- Top of a wooden box, 85 x 120 mm outside. It carries a slender mast with a moving bird, and the on-off switch.
- Datum: centre of the lid; x across, y toward the bird's head.
- Walls are 6 mm thick. Tabs rise 6 mm above their edges, at mid-length: 28 mm wide on the long walls, 17 mm on the short ones. The lid is permanent.
- The mast, 2 mm in diameter, passes through at (-8, -8). A wooden boss, 24 mm in diameter, sits under the lid there and alone locates the mast.
- A 0.5 N push on the bird puts about 95 N·mm into that boss.
- Switch at (0, 39): M6 bush 9 mm long, cover 13.2 x 7.9 mm below it with its length across the box, washer 0.5 mm and nut 2 mm thick on top. It must not turn when used.
- Indoors, in full view. 600 needed yearly.

This piece is seen from above, so the locating work is done from below. It is 6 mm walnut, routed, flush with the wall tabs that rise through its notches. The notches are 0.2 mm wider than the tabs for glue, with 1.5 mm reliefs in their corners. Twelve 1 mm holes over the middle of the walls take brass pins that back up the glue.

A seat 24.2 mm across and 1 mm deep places the boss and leaves 5 mm of wood above it. The mast's hole is 2.2 mm, so the lid clears the mast and can't pull it out of line with the boss.

For the switch, a pocket of 18 x 8.3 mm is cut 2.5 mm deep around a 6.2 mm hole. Its long sides stop the 7.9 mm wide cover from turning, so the nut needn't do it by friction. The wood left is 3.5 mm thick, and 5.5 mm of bush stands above it for 2.5 mm of washer and nut.

The part in FreeCAD (millimetres):

```python
"""Lid."""

import math

import FreeCAD as App
import Part
from FreeCAD import Vector

BOX_W = 85
BOX_L = 120
PANEL = 6
EDGE_R = 1.5
SIDE_TAB, END_TAB = 28, 17
GLUE_PLAY, LEAD_IN, FINE_EDGE = 0.2, 0.3, 0.2
RELIEF_D = 1.5  # drilled relief in the inside corners of the tab joints
NAIL_D = 1
SIDE_NAILS_Y = (-46, -24, 24, 46)
END_NAILS = (-24, 24)  # from the middle of an end panel, across and up
WALL_X, WALL_Y = (BOX_W - PANEL) / 2, (BOX_L - PANEL) / 2
RIM_NAILS = [(side * WALL_X, y) for side in (-1, 1) for y in SIDE_NAILS_Y] + [(x, side * WALL_Y) for side in (-1, 1) for x in END_NAILS]
TUBE_X, TUBE_Y = -8, -8
LID_TUBE_HOLE = 2.2  # only the support locates the tube; the lid clears it wherever the support lies in its seat
SUPPORT_D = 24
SUPPORT_SEAT = 1
SWITCH_Y, SWITCH_HOLE = 39, 6.2
SWITCH_POCKET_L, SWITCH_POCKET_W, SWITCH_POCKET_DEPTH, SWITCH_POCKET_R = 18, 8.3, 2.5, 2.2  # keeps the case from turning

HALF_W = BOX_W / 2
HALF_L = BOX_L / 2
SIDE_NOTCH, END_NOTCH = ((tab + GLUE_PLAY) / 2 for tab in (SIDE_TAB, END_TAB))


def block(width, length, height, x=0, y=0):
    """A box standing on z = 0, centred on x, y."""
    return Part.makeBox(width, length, height, Vector(x - width / 2, y - length / 2, 0))


board = block(BOX_W, BOX_L, PANEL)
board = board.makeFillet(EDGE_R, [e for e in board.Edges if e.CenterOfMass.z > PANEL / 4])

# notches for the walls' tabs
cuts = []
for side in (-1, 1):
    cuts.append(block(2 * PANEL, 2 * SIDE_NOTCH, PANEL, x=side * HALF_W))
    cuts.append(block(2 * END_NOTCH, 2 * PANEL, PANEL, y=side * HALF_L))

# holes that clear the notches' inside corners
inset = (RELIEF_D / 2 - 0.02) / math.sqrt(2)
for sx in (-1, 1):
    for sy in (-1, 1):
        for x, y in ((HALF_W - PANEL + inset, SIDE_NOTCH - inset), (END_NOTCH - inset, HALF_L - PANEL + inset)):
            cuts.append(Part.makeCylinder(RELIEF_D / 2, PANEL, Vector(sx * x, sy * y, 0)))

for x, y in RIM_NAILS:
    cuts.append(Part.makeCylinder(NAIL_D / 2, PANEL, Vector(x, y, 0)))
board = board.cut(cuts).removeSplitter()

# tube hole with its countersink, and the support's seat
tube_r = LID_TUBE_HOLE / 2
lid = board.cut(Part.makeCylinder(tube_r, PANEL, Vector(TUBE_X, TUBE_Y, 0)))
lid = lid.cut(Part.makeCone(tube_r, tube_r + FINE_EDGE, FINE_EDGE, Vector(TUBE_X, TUBE_Y, PANEL - FINE_EDGE)))
lid = lid.cut(Part.makeCylinder((SUPPORT_D + GLUE_PLAY) / 2, SUPPORT_SEAT, Vector(TUBE_X, TUBE_Y, 0)))

# switch hole and pocket
lid = lid.cut(Part.makeCylinder(SWITCH_HOLE / 2, PANEL, Vector(0, SWITCH_Y, 0)))
pocket = block(SWITCH_POCKET_L, SWITCH_POCKET_W, SWITCH_POCKET_DEPTH, y=SWITCH_Y)
pocket = pocket.makeFillet(SWITCH_POCKET_R, [e for e in pocket.Edges if abs(e.CenterOfMass.z - SWITCH_POCKET_DEPTH / 2) < 0.01])
lid = lid.cut(pocket).removeSplitter()
mouth = [e for e in lid.Edges
         if abs(e.CenterOfMass.z) < 0.01
         and abs(e.CenterOfMass.x) < SWITCH_POCKET_L / 2 + 0.01
         and abs(e.CenterOfMass.y - SWITCH_Y) < SWITCH_POCKET_W / 2 + 0.01]
lid = lid.makeChamfer(LEAD_IN, mouth)

result = lid
Part.show(result)
```
